This spindle carries a small rotor and its plastic gear wheel. Heights are along the rotor axis, from the arm's upper face.

It turns in two oiled bronze bushes with 1.54 mm bores. The lower bush starts at -13.4 and the upper one ends at -5.4. The spindle goes in from below, through both bushes, and the wheel is pressed on from above. The wheel's bore is 1.47 mm from -5.35 up to -2.4, then 1.25 mm up to 1.6. Below the lower bush there is a round space 4.1 mm wide.

The rotor pulls upward with up to 0.45 N, and the spindle must keep it from leaving, with 0.05 mm of float each way. Drive torque goes from wheel to rotor directly and doesn't pass through the spindle. Speed is up to 8,000 rpm, in dry air. Four per aircraft, 800,000 a year.

Lift tries to pull the rotor out upward, so the spindle has a head under the lower bush. At 800,000 a year, upsetting that head from wire is quicker and wastes less than turning it. Stainless steel 304 can be headed, and doesn't rust in the bushes.

The head is 2.8 mm across and 0.6 thick, which fits the 4.1 mm space. Its shoulder lies at -13.45, 0.05 mm under the bush. The running part is 1.5 mm in diameter.

The wheel needs a grip, but anything raised above 1.5 mm would scrape the bushes on the way in. So from -2.8 upward the end is necked down to 1.3 mm. A knurl rolled there can rise to 1.4 mm, bites in the 1.25 mm bore and still passes the bushes. The end stops at 1.2, short of the bore's floor by 0.4 mm, so it never decides how far the wheel goes on. Both ends have 0.15 mm chamfers.

The model, in FreeCAD:

```python
"""Rotor shaft. Its head takes the rotor's lift on the lower bush; its end is necked down for the knurl."""

import FreeCAD as App
import Part
from FreeCAD import Vector

SHAFT_D, SHAFT_TOP, SHAFT_HEAD_D, SHAFT_HEAD_H = 1.5, 1.2, 2.8, 0.6
KNURL_D, KNURL_Z, NECK_L = 1.3, -2.8, 0.3  # the knurl's crests rise to 1.4, and pass the bushes
SHAFT_CHAMFER, SHAFT_PLAY = 0.15, 0.05  # the wheel is pressed down onto a feeler gauge of twice this play, laid on the upper bush
BUSH_Z = (-13.4, -7.4)


def shaft_profile():
    """(r, z) from the head to the tip."""
    r, head_r, end_r, edge = SHAFT_D / 2, SHAFT_HEAD_D / 2, KNURL_D / 2, SHAFT_CHAMFER
    shoulder = BUSH_Z[0] - SHAFT_PLAY
    foot = shoulder - SHAFT_HEAD_H
    return [(0, foot), (head_r - edge, foot), (head_r, foot + edge), (head_r, shoulder), (r, shoulder), (r, KNURL_Z - NECK_L), (end_r, KNURL_Z),
            (end_r, SHAFT_TOP - edge), (end_r - edge, SHAFT_TOP), (0, SHAFT_TOP)]


points = [Vector(r, 0, z) for r, z in shaft_profile()]
profile = Part.Face(Part.makePolygon(points + points[:1]))

result = profile.revolve(Vector(0, 0, 0), Vector(0, 0, 1), 360)
Part.show(result)
```
